- Ties the two ends of a desk together at knee height, and gets pushed by knees: 300 N on its front, anywhere along it.
- Reference line: through y = 461, z = 508 (y from the desk's front edge, z from the floor), leaning back 44° from upright. Distances "up" run along it.
- End boards: inner faces at x = ±753. Each has one connector bolt at 30 mm down, for a housing 24 mm in, and 8 mm dowels at 2 and 34 mm up, all on the line.
- Two props bear on its back at x = ±254, 9 mm behind the line. Each has a connector at 0 and a dowel at 32 mm up.
- Keep everything ahead of y = 400 free for legs.
- Indoors; shoes and trousers rub it.
- 600 needed each year.

The props turn one 1506 mm span into three of 490 mm. With 300 N in the middle of a bay, an 18 mm MDF board 117 mm wide bows 300 × 490³/(48 × 3000 × 56,900) = 4.3 mm. Nothing thicker is called for, and 18 mm puts the back face where the props bear.

The board is bought with melamine on both faces, cut to 1506 × 117 mm and banded on both long edges to 120. Its lowest front corner is then at y = 413, clear of the leg space.

One cam bore and two dowel holes at each end match the end boards. The bore is 15 mm wide and 24 mm in, and opens on the front, where a screwdriver reaches it; the price is a cam that shows.

The props' bolts pull from behind, so the board is turned over for four more holes: two for threaded inserts, 14 deep, and two for dowels, 12 deep. None breaks through the front.

The model, in FreeCAD:

```python
"""Knee board, drawn flat about its middle: x along the desk, y up the reference line, front face on +z."""

import FreeCAD as App
import Part
from FreeCAD import Vector

THIN = 18
BAND = 1.5
BAY = 490
BAY_PITCH = BAY + THIN
INSIDE = 3 * BAY + 2 * THIN  # between the end boards
KNEE_W = 120
CAM_EDGE = 24
CAM_BORE, CAM_WAY = (15, 13.5), (8, CAM_EDGE)
DOWEL_D, DOWEL_L, DOWEL_GRIP, DOWEL_ROOM = 8, 30, 11.5, 0.5
DOWEL_FACE, DOWEL_EDGE = (DOWEL_D, DOWEL_GRIP + DOWEL_ROOM), (DOWEL_D, DOWEL_L - DOWEL_GRIP + DOWEL_ROOM)
INSERT_PILOT = (8.5, 14)
KNEE_FITTINGS = (-30,), (2, 34)
DIVIDER_PROP_FITTINGS = (0,), (32,)


def drill(spots, size, way):
    """Drill bits standing at the spots, reaching along way."""
    d, depth = size
    return [Part.makeCylinder(d / 2, depth, spot, way) for spot in spots]


length = INSIDE
width = KNEE_W
board_w = width - 2 * BAND

result = Part.makeBox(length, board_w, THIN, Vector(-length / 2, -board_w / 2, -THIN / 2))

# cams, and the bolt ways and dowels in the two ends
cams, dowels = KNEE_FITTINGS
for hand in (1, -1):
    end = -hand * length / 2
    inward = Vector(hand, 0, 0)
    cam_spots = [Vector(-hand * (length / 2 - CAM_EDGE), y, THIN / 2) for y in cams]
    result = result.cut(drill(cam_spots, CAM_BORE, Vector(0, 0, -1)))
    result = result.cut(drill([Vector(end, y, 0) for y in cams], CAM_WAY, inward))
    result = result.cut(drill([Vector(end, y, 0) for y in dowels], DOWEL_EDGE, inward))

# inserts and dowels for the props, in the back face
inserts, dowels = DIVIDER_PROP_FITTINGS
back = -THIN / 2
dividers = (-BAY_PITCH / 2, BAY_PITCH / 2)
up = Vector(0, 0, 1)
result = result.cut(drill([Vector(x, y, back) for x in dividers for y in inserts], INSERT_PILOT, up))
result = result.cut(drill([Vector(x, y, back) for x in dividers for y in dowels], DOWEL_FACE, up))

Part.show(result)
```
